- Needed: 100,000 a year, for a household floor robot whose dust bin is emptied from above.
- Datum: floor z=0, body axis x=y=0, rear +y; mm.
- It fills a ring of inside radius 91.6, whose inner edge is at z 58, with a notch for the hinge, 14.7 wide and back to y 101.4; overall height may reach 70.
- Below: deck at z 52.5; bin cover up to z 55.5, reaching back to y 43.
- Hinge: two bearings, radius 2.6, axis y 97, z 53.7, between x ±7.4 and ±11.5, open above and capped later. The slot between them is 14.8 wide; its front face, radial at 222° from +y, can stop the lid, which opens 100°.
- Push-to-open latch at (0,−80): plunger top z 53.5, hole Ø3.3 down to z 51; jaws grip a bulb; 1 of push; 5 N.
- Pushed at the open edge, the robot tips at 5.6 N; the lid must bear that.

The open lid is a long lever. 5.6 N at its edge, 188 mm from the hinge, make 1,050 N mm, which a tail only 6.2 mm long must pass to the deck: at least 170 N. The tail and knuckle are therefore 14 mm wide, and five ribs fan out from them into the disc. The ribs begin at y 47, behind the bin's cover, and end 0.25 mm above the deck.

The disc is 182 mm across and 2 mm thick, domed by 2 mm to z 60, with a hoop rib near its rim for stiffness. It leaves a gap of 0.6 mm to the ring.

Injection-moulded ABS lets disc, 5 mm trunnions, tail and striker be one piece. Solid, the knuckle would be a lump some 6 mm thick on a 2 mm disc, and would sink, so four slots core it from below, up to z 55.1. They are cut after the trunnions are added, which run through to the knuckle's middle and would fill them again, all but about 0.5 mm. They begin only at y 95, though, and the neck ahead of them, from y 88, would be 4.5 mm thick and sink too. Four more slots core it, in line with the others and as wide and high, from y 89.5 to 93.3. That leaves walls of about 2 mm, and 3 mm at the disc's edge and the tail's root. At 5.6 N the neck is then stressed to some 30 MPa, and ABS yields at about 40. At the front, a bulb 3.2 mm across enters the latch, while crossed ribs beside it press the plunger, so the thin bulb doesn't take the whole push.

The model, in CadQuery:

```python
"""Lid."""

import math
import cadquery as cq

HEIGHT = 60
WALL = 2
LID_R = 91
LID_Z = 58
LID_EDGE_Z = 57.3
DECK_Z = 52.5  # deck under the lid
DRAFT = 0.6
HINGE_Y = 97
HINGE_Z = 53.7
KNUCKLE_W = 14
KNUCKLE_R = 3.5
LID_OPEN = 100
LID_PIN_D = 5
LID_PIN_X = 11.2
LID_RIB_Z = 52.75
TAIL_R, TAIL_STOP, TAIL_ARC = 6.2, 222, 15  # the open lid's tail bears under the deck, at this angle from +y
LATCH_Y = -80
STRIKER_Z = 51


def polar(r, angle):
    return r * math.cos(math.radians(angle)), r * math.sin(math.radians(angle))


def turn(points, y=0):
    """An (r, z) outline revolved about the vertical through (0, y)."""
    return cq.Workplane("XZ", origin=(0, y, 0)).polyline(points).close().revolve(360, (0, 0, 0), (0, 1, 0))


def at_hinge(r, angle):
    """A (y, z) point about the lid's axis."""
    return HINGE_Y + polar(r, angle)[0], HINGE_Z + polar(r, angle)[1]


TAIL_TIP = at_hinge(TAIL_R, TAIL_STOP + LID_OPEN + TAIL_ARC)


def lid_ribs():
    """They fan out from the knuckle, whose neck bears a third more than the 5.6 N at the open lid's edge that tip the robot"""
    rib = (
        cq.Workplane("YX", origin=(0, 0, LID_Z - 0.4))
        .center(-20, 0)
        .rect(41, 1.25)
        .extrude(LID_Z - 0.4 - LID_RIB_Z, taper=DRAFT)
    )
    ribs = cq.Workplane("XY")
    for k in range(-2, 3):
        ribs = ribs.add(rib.rotate((0, 0, 0), (0, 0, 1), 12 * k).translate((3.1 * k, LID_R - 3.3, 0)))
    return ribs.combine().intersect(
        turn([(LID_R / 2, LID_Z - 0.4), (LID_R - 15, LID_RIB_Z), (LID_R, LID_RIB_Z), (LID_R, LID_Z - 0.4)])
    )


lid = (
    cq.Workplane("XZ")
    .moveTo(0, HEIGHT)
    .lineTo(5, HEIGHT)
    .threePointArc((LID_R / 2, HEIGHT - 0.5), (LID_R - 0.6, LID_Z))
    .lineTo(LID_R - 0.15, LID_Z - 0.25)
    .lineTo(LID_R, LID_EDGE_Z)
    .lineTo(LID_R - 0.9, LID_Z - WALL)
    .threePointArc((LID_R / 2, HEIGHT - 0.5 - WALL), (5, HEIGHT - WALL))
    .lineTo(0, HEIGHT - WALL)
    .close()
    .revolve(360, (0, 0, 0), (0, 1, 0))
)
# stiffening rib
lid = lid.union(turn([(LID_R - 4, LID_Z - 1), (LID_R - 3.9, 54.5), (LID_R - 2.9, 54.5), (LID_R - 2.8, LID_Z - 1)]))

stop = TAIL_STOP + LID_OPEN
belly_r = LID_PIN_D / 2 + 0.4
knuckle = (
    cq.Workplane("YZ", origin=(-KNUCKLE_W / 2, 0, 0))
    .moveTo(*at_hinge(KNUCKLE_R, 35))
    .threePointArc(at_hinge(KNUCKLE_R, 61.5), at_hinge(KNUCKLE_R, 88))
    .lineTo(LID_R, LID_EDGE_Z)
    .lineTo(LID_R - 3.4, LID_EDGE_Z)
    .lineTo(LID_R - 3.3, LID_RIB_Z)
    .lineTo(*at_hinge(belly_r, 200))
    .threePointArc(at_hinge(belly_r, (200 + stop) / 2), at_hinge(belly_r, stop))
    # tail
    .lineTo(*at_hinge(TAIL_R, stop))
    .lineTo(*TAIL_TIP)
    .lineTo(TAIL_TIP[0] - 0.02, TAIL_TIP[1] + 1)
    .close()
    .extrude(KNUCKLE_W)
)
lid = lid.union(knuckle).union(lid_ribs())

# trunnions
trunnions = (
    cq.Workplane("YZ", origin=(-LID_PIN_X, HINGE_Y, HINGE_Z))
    .circle(LID_PIN_D / 2)
    .extrude(2 * LID_PIN_X)
    .edges("%CIRCLE")
    .chamfer(0.3)
)
lid = lid.union(trunnions)

# knuckle and neck, cored against sink after the trunnions, which would fill the slots
for y, half in ((HINGE_Y - 0.3, 0.9), (HINGE_Y - 5.6, 1.25)):
    slots = (
        cq.Workplane("XY", origin=(0, y, HINGE_Z - KNUCKLE_R))
        .rarray(3.1, 1, 4, 1)
        .slot2D(2 * half + 1.3, 1.3, 90)
        .extrude(KNUCKLE_R + 1.4, taper=DRAFT)
    )
    lid = lid.cut(slots)

# striker
lid = lid.union(
    turn(
        [(0, LID_Z - 1), (1.55, LID_Z - 1), (1.5, STRIKER_Z + 1.4), (1.6, STRIKER_Z + 1), (1, STRIKER_Z), (0, STRIKER_Z)],
        LATCH_Y,
    )
)
# its ribs push the latch
for length, width in ((1.2, 4.4), (4.4, 1.2)):
    lid = lid.union(
        cq.Workplane("YX", origin=(0, LATCH_Y, LID_Z - 1))
        .rect(length, width)
        .extrude(LID_Z - 1 - (DECK_Z + 1), taper=DRAFT)
    )

result = lid
```
